Books stand on this low shelf at the back of a desk. It runs between two side rails and has one foot under its middle.

Lengths are from mid-length, depths from the line of the rear bolts:

- The rails' inner faces are 1,015 mm apart. Each holds a second bolt 130 mm forward and a hole for an 8 x 30 mm dowel 65 mm forward, of which 10 mm enters the rail.
- The rail bolts are caught 34 mm in by standard cams, 15 mm across and 11.5 mm high, through 8 mm passages.
- The rear legs' faces stand 31 mm behind the line and overlap the shelf's ends by 1.5 mm.
- The foot hangs on two bolts with a 6 x 11 mm thread (5 mm pilot), 65 mm forward and 16 mm either side of the middle.
- Load: 223 N anywhere. A kick at the foot pulls 565 N on each of its bolts.
- The fittings must not show from above.
- 20,000 a year, in painted sheet material.

With the foot in the middle, each half spans only 507 mm. A 15 mm MDF board 190 mm deep then sags 223 x 507³ / (48 x 2,700 x 53,400) = 4.2 mm at worst, with the whole load at the middle of one half. That is acceptable for books, so no stiffening lip is needed.

The rear edge lies 30 mm behind the bolt line, which leaves 1 mm to the rear legs. The front edge lies 30 mm ahead of the front bolts, so the hole pattern is symmetrical and the buyer can fit the shelf either way round.

All pockets and the foot's two pilots are in the underside. Both are 12 mm deep and leave 3 mm below the top surface, which stays whole. The pilots give the bolts their full 11 mm of thread against the pull of a kick. The shelf is routed, bored, sealed and painted, with its long edges rounded to 1 mm.

The model, in CadQuery:

```python
"""Shelf, drawn underside up: the underside is at z = 0 and the rear edge, 30 mm behind the rear bolts, at y = 0."""

import cadquery as cq

SPAN_X = 1012  # between the inner corners of the left and right legs
SIDE_FACE = 18  # width of the leg's face that takes the side rails
BOARD_T = 15
EASE = 1  # radius on the long edges
SHELF_W = 190
SHELF_ROWS = (30, 160), 95
FOOT_BOLT_PITCH = 32
CAM_D = 15
CAM_REACH = 34
POCKET_D, POCKET_DEPTH = CAM_D + 0.2, 12  # sealer and paint close the pocket to 15
THREAD_L = 11
PILOT_D, PASSAGE_D, PASSAGE_L = 5, 8, 30
DOWEL_D, DOWEL_L, DOWEL_OUT = 8, 30, 10
GRIP = 0.1
HOLE_SPARE = 1  # at the bottom of a blind hole
SETBACK = (SIDE_FACE - BOARD_T) / 2  # from a leg's inner corner to the side rail's inner face
SHELF_L = SPAN_X + 2 * SETBACK
FOOT_BOLTS = -FOOT_BOLT_PITCH / 2, FOOT_BOLT_PITCH / 2

(bolts, dowel), half = SHELF_ROWS, SHELF_L / 2

panel = (
    cq.Workplane("XY")
    .moveTo(0, -SHELF_W / 2)
    .rect(SHELF_L, SHELF_W)
    .extrude(-BOARD_T)
    .edges("|X")
    .fillet(EASE)
    .pushPoints([(x, -SHELF_W / 2) for x in FOOT_BOLTS])
    .hole(PILOT_D, THREAD_L + HOLE_SPARE)
    .pushPoints([(end * (half - CAM_REACH), -row) for end in (-1, 1) for row in bolts])
    .hole(POCKET_D, POCKET_DEPTH)
)

for end in (-1, 1):
    end_plane = cq.Plane(origin=(end * half, 0, -BOARD_T / 2), xDir=(0, 1, 0), normal=(end, 0, 0))
    panel = (
        panel.copyWorkplane(cq.Workplane(end_plane))
        .pushPoints([(-row, 0) for row in bolts])
        .hole(PASSAGE_D, PASSAGE_L)
        .pushPoints([(-dowel, 0)])
        .hole(DOWEL_D - GRIP, DOWEL_L - DOWEL_OUT + HOLE_SPARE)
    )

result = panel
```
